A floor-cleaning robot carries a 2D lidar in a level slot round its front. We need the piece that forms the slot's floor and back wall and hides the wiring.

Datum: floor under the machine's middle; x across, y rearward, z up, in mm.

- Lidar: 68 diameter, upright at (0, -164), on a 1.9 steel plate whose top is at z 200. Its scanning window starts at z 228 and needs at least 230° of clear view about the front.
- The plate has 4.5 holes at (±62, -146) and (±62, -182), reached from below.
- The bumper's top, at z 211, slides 12 rearward underneath. At rest it is open across x ±74 from y -212 rearward, round the lidar and the plate's holes. Two guide posts, 16 across at (±186, -20), and two M5 stop screws at (±112, -184) stand up through it, to z 214.4 and 212.
- A deck closes the slot at z 280.
- A hose 43 wide stands at (0, -75), with cables on both sides.
- The side skirt starts at y 17 at z 218, and at y 3.5 at z 280.
- Room: x ±215, forward to y -228.

Laser light must not glare back. It gets wiped by hand. 3,000 a year.

The view decides the shape. The floor lies at z 218, and a low cone rises round the lidar to 227, 1 mm under the scanning window. The back wall passes ahead of the hose and sweeps out to about (±210, 2). That leaves 128° of view on each side, 256° in all.

Black ABS with a matt surface keeps reflections down. Moulding gives floor, cone, wall and bosses in one piece, 2.5 mm thick in the floor and cone and 2.2 to 2.7 mm in the back wall. The back wall leans by 2.2 to 2.6°, so a plain two-part mould releases it.

Four bosses reach down to the steel plate and take 3.5 mm thread-forming screws from below, so no screw shows. The lidar's hole is about 69.1 mm, which leaves just over 0.5 mm all round. The outer rim stops at z 211.5, half a millimetre above the sliding bumper.

CAD program (CadQuery, mm):

```python
"""Slot liner."""

import math
import cadquery as cq

FAR = 700


def sin(degrees):
    return math.sin(math.radians(degrees))


def cos(degrees):
    return math.cos(math.radians(degrees))


def tan(degrees):
    return math.tan(math.radians(degrees))


THIN = 2.5
SEAM = 0.5
BOSS_D = 7.5
PILOT = 2.9
PIN_DRAFT = 0.6
LINER_ROWS, LINER_BLEND = ((211.5, 211, -224, 200, 1400, 78, 20), (280, 209, -222, 200, 1400, 76, 20)), 4
BUMPER_TOP = 211
BUMPER_END = 4.5
BUMPER_RAKE = 12
BUMPER_GAP = 13.4
SLOT_FLOOR, SLOT_NOSE = 218, ((40, -106, 60), (240, 20))
DECK_Z = 280
LIDAR_Y, LIDAR_Z, LIDAR_D, LIDAR_CONE = -164, 200, 68, (54, 37, 9)
LIDAR_BOSSES = [(x, LIDAR_Y + y) for x in (62, -62) for y in (18, -18)]

BUMPER_CUT = cq.Plane(
    origin=(0, BUMPER_END, BUMPER_TOP),
    xDir=(1, 0, 0),
    normal=(0, cos(BUMPER_RAKE), sin(BUMPER_RAKE)),
)


def pegs(points, z, d, h, draft):
    """A round boss raised from each point; it narrows by the draft."""
    cone = cq.Solid.makeCone(d / 2, d / 2 - h * tan(draft), h)
    return (
        cq.Workplane("XY", origin=(0, 0, z))
        .pushPoints(points)
        .eachpoint(lambda loc: cone.moved(loc), True)
    )


def plan(z, row, inset=0):
    """The body seen from above: a bowed front, straight sides and round corners."""
    front = row[2] + inset
    half, rear, bow, r1, r2 = (v - inset for v in (row[1], *row[3:]))
    swing = math.degrees(math.asin((half - r1) / (bow - r1)))
    x, y, shoulder = bow * sin(swing), front + bow * (1 - cos(swing)), front + bow - (bow - r1) * cos(swing)
    return (
        cq.Workplane("XY", origin=(0, 0, z))
        .moveTo(-x, y)
        .threePointArc((0, front), (x, y))
        .tangentArcPoint((half, shoulder), relative=False)
        .lineTo(half, rear - r2)
        .tangentArcPoint((half - r2, rear), relative=False)
        .lineTo(r2 - half, rear)
        .tangentArcPoint((-half, rear - r2), relative=False)
        .lineTo(-half, shoulder)
        .tangentArcPoint((-x, y), relative=False)
        .close()
        .val()
    )


def nose(z, shift):
    """The slot seen from above, with a rounded nose."""
    (x1, y1, radius), (x2, y2) = SLOT_NOSE
    y1, y2 = y1 + shift, y2 + shift
    points = [(x1, y1), (x2, y2), (x2, 100), (-x2, 100), (-x2, y2), (-x1, y1), (x1, y1)]
    return cq.Sketch().polygon(points).vertices("<Y").fillet(radius).moved(cq.Location(cq.Vector(0, 0, z)))


def liner_form(inset=0):
    base, crown, height = LIDAR_CONE
    top = DECK_Z + inset
    floor_z = SLOT_FLOOR - inset
    heights = (LINER_ROWS[0][0] - inset, top + 1)
    rim = cq.Workplane(
        obj=cq.Solid.makeLoft([plan(z, row, inset) for z, row in zip(heights, LINER_ROWS)], True)
    )
    slot = (
        cq.Workplane("XY")
        .placeSketch(
            nose(SLOT_FLOOR - 1 - LINER_BLEND, 1.1 * inset),
            nose(top - SEAM, 1.1 * inset + 3),
        )
        .loft(ruled=True)
        .intersect(rim)
    )
    floor = (
        rim.intersect(cq.Workplane("XY").box(2 * FAR, 2 * FAR, floor_z, centered=(True, True, False)))
        .faces(">Z")
        .edges()
        .fillet(LINER_BLEND - inset)
    )
    cone = cq.Solid.makeCone(
        base - inset / 4, crown - inset / 4, height, cq.Vector(0, LIDAR_Y, floor_z)
    )
    return slot.union(floor).union(cq.Workplane(obj=cone))


beyond_skirt = (
    cq.Workplane(BUMPER_CUT)
    .workplane(offset=BUMPER_GAP - SEAM)
    .rect(2 * FAR, 2 * FAR)
    .extrude(FAR)
)

result = (
    liner_form()
    .cut(liner_form(THIN))
    .cut(beyond_skirt)
    .cut(pegs([(0, LIDAR_Y)], SLOT_FLOOR, LIDAR_D + 0.6, 12, -2))
    .union(pegs(LIDAR_BOSSES, LIDAR_Z, BOSS_D - 0.4, SLOT_FLOOR - LIDAR_Z - 1, -0.6))
    .cut(pegs(LIDAR_BOSSES, LIDAR_Z, PILOT, SLOT_FLOOR - LIDAR_Z - THIN, PIN_DRAFT))
)
```
